Three motor-driven carriages in a set of laser heads each carry one lens of 38.1 mm in this holder. With the beam axis and the holder's underside as datum, the carriage's flat face lies 22.5 behind the axis. It offers M3 screws at x = ±25 and slip-fit holes for 2.5 mm dowels at x = ±19, all at z = 7. A lip carries 6 of lens rim and sleeve, in either order, then a 1 mm wave spring, and a ring 4 tall threaded M40 × 0.5. The beam needs 35 clear. Neighbouring parts leave 32 to each side and 22.5 ahead of the axis, and the holder may be up to 15 tall. In one head a rounded corner of the housing narrows the 32 above z = 10, to 29.9 at z = 14 and 28.9 at z = 15. In one place a scale strip 8 wide is glued to the front. The carriage accelerates at up to 5 g, so mass matters. 1,200 a year.

The lens seat and thread should come from one chucking, so that they are concentric. The holder is therefore turned from a 75 mm disc of 6061-T6, and the outline is milled afterwards.

It is 14 mm tall: a 2 mm lip, 11 mm of stack, and 1 mm to spare. Lens and sleeve sit in a 38.2 mm bore on a lip with a 35.1 mm opening. A relief between seat and thread gives the threading tool room to run out.

To save mass, the front is a ring of 22 mm radius, which leaves 2 mm of wall outside the thread and 0.5 mm to the limit ahead. At the back it widens to a flat foot 58 mm across, so the screws and dowels stand outside the lens bore. The dowels are pressed in and set the lens sideways and in height, and the foot's face, 22.5 mm from the bore's axis, sets it fore and aft; the screws only clamp.

A flat 0.4 mm deep at the front takes the scale strip.

CAD program (CadQuery, mm):

```python
"""Medium lens holder."""

import math
import cadquery as cq

PITCH = {2: 0.4, 3: 0.5, 4: 0.7, 5: 0.8, 6: 1, 8: 1.25}  # ISO 261, coarse
POINT = 0.6  # height of a 118 degree drill point over its radius
PIN, PIN_LENGTH = 2.5, 6  # small dowels


def mirrored(*points):
    """A whole outline from its right half."""
    return [*points, *[(-u, v) for u, v in reversed(points) if u]]


def hole_shape(d, depth, pilot, pilot_depth):
    """A tapped or reamed hole with its pilot hole, going down along -Y from the origin."""
    return (
        cq.Workplane("XY")
        .polyline([
            (0, 0),
            (d / 2, 0),
            (d / 2, -depth),
            (pilot / 2, -depth),
            (pilot / 2, -pilot_depth),
            (0, -pilot_depth - POINT * pilot / 2),
        ])
        .close()
        .revolve(360, (0, 0, 0), (0, 1, 0))
    )


MEDIUM = 38.1
CELL = 14
LIP = 2
RIM = 4
SEAT = 35
BLOCK_TOP = 8
CARRIAGE = 4.5

BOLT, BOLT_LENGTH, BOLT_X = 3, 8, 25
GRIP = CARRIAGE - 2.2
PIN_X = 19

foot = SEAT - BLOCK_TOP - CARRIAGE
r = foot - 0.5

# the round body on its foot
base = (
    cq.Workplane("XY")
    .polyline(mirrored((r * 0.9, 0), (29, foot - 12), (29, foot)))
    .close()
    .extrude(CELL)
)
holder = (
    cq.Workplane("XY")
    .transformed(rotate=(0, 0, 90))
    .circle(r)
    .extrude(CELL)
    .union(base)
    .edges("|Z")
    .edges(cq.selectors.BoxSelector((-29, 0.1, -1), (29, foot - 12.1, CELL + 1)))
    .fillet(7)
)

# a flat for the focus scale
holder = holder.cut(
    cq.Workplane("XY").center(0, -r + 0.4 - 1).rect(20, 2).extrude(CELL)
)

# The inside of the lens cell, from its mouth down to its lip: thread, relief, seat, aperture.
m, relief = round(MEDIUM) + 2, LIP + RIM + 1.5
cell = (
    cq.Workplane("XZ")
    .polyline([
        (0, CELL),
        (m / 2 + 0.3, CELL),
        (m / 2, CELL - 0.3),
        (m / 2, relief + 1.3),
        (m / 2 + 0.1, relief + 1.3),
        (m / 2 + 0.1, relief),
        ((MEDIUM + 0.1) / 2, relief),
        ((MEDIUM + 0.1) / 2, LIP),
        ((MEDIUM - 3) / 2, LIP),
        ((MEDIUM - 3) / 2, 0),
        (0, 0),
    ])
    .close()
    .revolve(360, (0, 0, 0), (0, 1, 0))
)
holder = holder.cut(cell)

# threads and pin seats in the foot
pitch = PITCH[BOLT]
thread_depth = round(BOLT_LENGTH - GRIP + 1.5 * pitch + 0.04, 1)
thread = hole_shape(BOLT, thread_depth, round(BOLT - pitch + 0.01, 1), thread_depth + 2 * pitch)

pin, pin_depth = PIN - 0.02, PIN_LENGTH / 2 + 0.3
pin_seat = hole_shape(pin, pin_depth, round(pin - 0.2, 1), pin_depth + 0.6)

for s in (-1, 1):
    holder = holder.cut(thread.translate((s * BOLT_X, foot, CELL / 2)))
    holder = holder.cut(pin_seat.translate((s * PIN_X, foot, CELL / 2)))

result = holder
```
